- Left wall of a driven wheel's housing on a nursery sprayer. Its front must part foliage. Datum: the wheel axle, with the front to the left.
- Tyre radius 205 mm. The inner face stands 64 mm from the wheel's centre plane, where the nose must meet the opposite wall.
- The wheel goes in from below and in front, along a line at 51 degrees to the horizontal. Its M16 axle carries a 25.4 mm washer and a nut 24 mm across flats.
- A torque plate inside has two M6 threads, 42 mm either side of the axle, square to that line. It passes on 55 N m.
- A 7 mm motor cable must cross the wall just up the slope from the axle.
- A 35 mm wide channel is welded to the outer face along the slope. It stiffens the wall, takes the leg's fork and leads the cable up.
- The tyre valve runs at a radius of 93 mm and must be reachable.
- A hood pivots on an M8 screw 222 mm behind and 44 mm below the axle. A can tray takes an M5 screw 180 mm ahead and 178 mm above.
- Mud and herbicide; 50 a year.

Foliage and grit would scrape paint off, so this is bare 304, 2.66 mm thick, laser-cut with one fold and passivated after welding. The front folds inward by 46 degrees and reaches the centre plane, so two opposite walls weld into a pointed nose without a separate piece.

A 29 mm slot, open at the lower edge, lets the nut and washer travel up the slope. The channel bridges it. The slot's round end stops the washer where the M6 holes line up. Those screws carry the torque: 55 N m over 84 mm is 655 N each, only about 41 MPa of bearing on the sheet.

A 14 mm slot runs 73 mm up from the axle for the motor cable, with room for rubber edging. The 37 mm round hole, 93 mm from the axle, uncovers the valve as the wheel turns. Its centre lies on the valve's own circle, which leaves a pump chuck 18.5 mm to the edge all round. With the hole at 81 mm, the valve would pass only 6.6 mm from its edge, and a chuck wider than 13 mm, as most are, would foul the wall. The hood's pivot has a 9 mm hole and the tray a 5.5 mm one. A few further holes and two narrow slots complete the blank.

CAD program (CadQuery, mm):

```python
"""Side plate left."""

from math import acos, cos, radians, sin, tan
import cadquery as cq

WALL = 2.66
BEND_R = {WALL: 3}
CLEAR = {5: 5.5, 6: 6.6, 8: 9}
LEG_FOOT_Z = 500
SLOPE = 51
AXLE_DOWN = 375
CHANNEL_TO = 508
HOUSING_HALF, SKIRT_Z, DECK_Z = 64, 100, 438
NOSE_X, NOSE_ANGLE, NOSE_FOOT_Z, NOSE_TIP_Z, TRAY_Z = -478, 46, 160, 181, 366
VALVE_HOLE, TRAY_SCREW, HOOD_PIVOT = (-143, 204.5), (-416, 387), (-14, 165)
AXLE_SCREW = 42
AXLE_SLOT_W, AXLE_SEAT, LEAD_SLOT_W, LEAD_SLOT_L = 29, 1.7, 14, 66
NOSE_SLOT = (-456, -434, 363)


def polar(length, angle):
    return length * cos(radians(angle)), length * sin(radians(angle))


def down_fork(down, across=0):
    """x and z of a point on the fork's slope."""
    run, rise = polar(1, SLOPE)
    return -down * run - across * rise, LEG_FOOT_Z - down * rise + across * run


def outline(points):
    """A closed profile through corners (x, y), or (x, y, radius) where they are rounded."""
    corners = [cq.Vector(*p[:2]) for p in points]
    profile = cq.Workplane("XY")
    for k, point in enumerate(points):
        here, radius = corners[k], point[2] if len(point) > 2 else 0
        back = (corners[k - 1] - here).normalized()
        on = (corners[(k + 1) % len(points)] - here).normalized()
        half = acos(max(-1, min(1, back.dot(on)))) / 2
        reach = radius / tan(half) if radius else 0
        start, end = here + back * reach, here + on * reach
        profile = profile.lineTo(start.x, start.y) if k else profile.moveTo(start.x, start.y)
        if radius:
            middle = here + (back + on).normalized() * (radius / sin(half) - radius)
            profile = profile.threePointArc((middle.x, middle.y), (end.x, end.y))
    return profile.close()


def make_side_plate():
    """Drawn in the machine's x and z, here x to the rear and y up, with the wheel's axle at (-236, 208.6). The left wall has its inner face on z = 0, and its nose folds toward -z."""
    bend_r = BEND_R[WALL]
    run, rise = polar(1, NOSE_ANGLE)
    nose = (HOUSING_HALF - 0.01 - bend_r * (1 - run)) / rise
    tall = TRAY_Z - NOSE_FOOT_Z

    plate = outline([
        (0, SKIRT_Z, 30), (0, 360, 70), (-92, DECK_Z, 8), (-380, DECK_Z, 8), (-428, 482, 10), (-442, DECK_Z, 5), (NOSE_X, DECK_Z, 5),
        (NOSE_X, NOSE_FOOT_Z), (-430, 126, 150), (-358, SKIRT_Z, 60),
    ]).extrude(WALL)

    bend = (
        cq.Workplane("YZ", origin=(NOSE_X, NOSE_FOOT_Z, 0))
        .rect(tall, WALL, centered=False)
        .revolve(NOSE_ANGLE, (0, -bend_r), (-1, -bend_r))
    )
    flange_plane = cq.Plane(
        origin=(NOSE_X - bend_r * rise, NOSE_FOOT_Z, bend_r * (run - 1)),
        xDir=(0, 1, 0),
        normal=(-rise, 0, run),
    )
    flange = (
        cq.Workplane(flange_plane)
        .polyline([(0, 0), (tall, 0), (tall, nose), (NOSE_TIP_Z - NOSE_FOOT_Z, nose)])
        .close()
        .extrude(WALL)
    )
    plate = plate.union(bend).union(flange)

    # the axle's washer seats in its end and lines the screw holes up
    seat, mouth = AXLE_DOWN + AXLE_SEAT, CHANNEL_TO + 40
    plate = (
        plate.pushPoints([down_fork((seat + mouth) / 2)])
        .slot2D(mouth - seat + AXLE_SLOT_W, AXLE_SLOT_W, SLOPE)
        .cutBlind(WALL)
    )
    # the motor lead's way into the channel
    plate = (
        plate.pushPoints([down_fork(AXLE_DOWN - LEAD_SLOT_L / 2)])
        .slot2D(LEAD_SLOT_L + LEAD_SLOT_W, LEAD_SLOT_W, SLOPE)
        .cutBlind(WALL)
    )
    plate = plate.pushPoints([(-425, 454)]).slot2D(14 + 4, 4, 90).cutBlind(WALL)
    plate = (
        plate.pushPoints([((NOSE_SLOT[0] + NOSE_SLOT[1]) / 2, NOSE_SLOT[2])])
        .slot2D(NOSE_SLOT[1] - NOSE_SLOT[0] + 4, 4)
        .cutBlind(WALL)
    )

    return (
        plate
        .pushPoints([VALVE_HOLE]).circle(37 / 2).cutBlind(WALL)  # on the tyre valve's circle
        .pushPoints([(-370, 414)]).circle(20 / 2).cutBlind(WALL)
        .pushPoints([(-50, 350), (-50, 318), HOOD_PIVOT]).circle(CLEAR[8] / 2).cutBlind(WALL)
        .pushPoints([down_fork(AXLE_DOWN, way * AXLE_SCREW) for way in (-1, 1)]).circle(CLEAR[6] / 2).cutBlind(WALL)
        .pushPoints([TRAY_SCREW]).circle(CLEAR[5] / 2).cutBlind(WALL)
    )


result = make_side_plate()
```
